Two rods, 11.9 mm in diameter, link the yokes at the ends of an air-driven pump, and each slides 21 mm twice a second through a bush in either end head, without grease; that makes 4,000 bushes a year. The bush sits in an 18 mm hole, between 8 and 18 mm from the head's inner face, with a tubular guard of 13 mm bore before it and a shoulder of 13 mm bore behind. Only one of the two end housings has a vent, so air must also be able to pass along the rod from one housing to the other.

PTFE slides dry on steel, and a plain sleeve is quickly turned, bored and parted off. It is 10 mm long and sits against the shoulder, and the guard keeps it from wandering far.

The outside is 18.08 mm for a press fit in 18. The bore is cut at 12.08 mm and closes to about 12.0 as the bush goes in, which leaves 0.1 mm of play. The inner end has 0.5 mm chamfers.

A close bush would shut off the unvented housing, so two grooves are milled through the bore with a 4 mm cutter, 3.7 mm wide at the mouth and 1 mm deep. They reach a radius of 7 mm. The guard and the shoulder are open to 6.5 mm, so about half of each groove's depth stays open at both ends, and deeper grooves would gain little. Behind them 2 mm of wall remains.

The model, in OpenSCAD:

```openscad
// Link bush. z = 0 is its inner end, 8 mm from the head's inner face; z runs outward.

$fn = 96;

TIGHT = 0.08;
EDGE = 0.5;
LINK_D = 12;
LINK_BUSH_L = 10;
BREATHER_W = 4;  // two grooves in each link bush vent the housing that has no vent of its own, through the guards
BREATHER_DEPTH = 1;
GUARD_D = 18;
eps = 0.01;


// A tube with both edges chamfered at its foot.
module tube(inside, outside, length, edge) {
    rotate_extrude()
        polygon([
            [inside / 2 + edge, 0],
            [outside / 2 - edge, 0],
            [outside / 2, edge],
            [outside / 2, length],
            [inside / 2, length],
            [inside / 2, edge]
        ]);
}


// A round-ended slot, centred, of the given overall length.
module slot(length, width) {
    hull()
        for (side = [-1, 1])
            translate([side * (length - width) / 2, 0])
                circle(d = width);
}


difference() {
    tube(LINK_D + TIGHT, GUARD_D + TIGHT, LINK_BUSH_L, EDGE);
    translate([0, 0, -eps])
        linear_extrude(LINK_BUSH_L + 2 * eps)
            slot(LINK_D + 2 * BREATHER_DEPTH, BREATHER_W);
}
```
